- Closes the top of a robot's hollow arm and takes the pull of two screws that tighten a belt. The belt runs outside, along one long wall; the screws draw up a nut inside the arm, which holds the axle of the belt's upper pulley.
- The arm is a box, 54 × 46 mm outside and 42 × 32 mm inside, sawn square.
- The screws are M5 with cylindrical heads, parallel to the arm. They stand 12 mm either side of the middle of the wide side and 9 mm off centre toward one long wall.
- They pull down with up to 1.35 kN together, and are turned from above with a hexagon key.
- The pull also holds the cap in place.
- Two per robot, 400 a year.

The screws pull off centre, so the cap must neither slide nor tip. A 3 mm flange with the arm's own outline, 54 × 46 mm, rests on all four walls. A spigot 8 mm deep fits the hollow with 0.3 mm of play on each side and keeps the cap in place.

The spigot also gives the screws their depth. The heads sink 5.4 mm, just below the top, and still have 5.6 mm of metal under them. A 3 mm plate alone could not sink them.

Each head carries about 0.7 kN on a ring of some 33 mm², or 20 MPa, which 6061-T6 bears easily. The cap is milled from a block, spigot first and then the top with the screw seats, and anodised.

The model, in CadQuery:

```python
"""Stage cap."""

import cadquery as cq

CLEARANCE = {3: 3.4, 4: 4.5, 5: 5.5, 6: 6.6, 8: 9, 10: 11, 12: 13.5}
COUNTERBORE = {4: (7.5, 4.4), 5: (9.5, 5.4), 6: (11, 6.6), 8: (14, 8.6)}
SECTION_PLAY = 0.3
STAGE_X = 27
STAGE_W = 23
STAGE_VOID = (21, 16)
AXLE_NUT, AXLE_JACKS, STAGE_CAP_T, STAGE_CAP_SPIGOT = (38, 14, 20), (-12, 12), 3, 8  # two jack screws draw the upper axle up
AXLE_JACK_W = STAGE_VOID[1] - AXLE_NUT[1] / 2


def make_stage_cap():
    spigot = (
        cq.Workplane("XY")
        .rect(*(2 * (v - SECTION_PLAY) for v in STAGE_VOID))
        .extrude(-STAGE_CAP_SPIGOT)
        .edges("|Z")
        .fillet(2)
    )
    return (
        cq.Workplane("XY")
        .rect(2 * STAGE_X, 2 * STAGE_W)
        .extrude(STAGE_CAP_T)
        .edges("|Z")
        .fillet(1.5)
        .union(spigot)
        .faces(">Z")
        .workplane(origin=(0, 0, 0))
        .pushPoints([(x, AXLE_JACK_W) for x in AXLE_JACKS])
        .cboreHole(CLEARANCE[5], *COUNTERBORE[5])
    )


result = make_stage_cap()
```
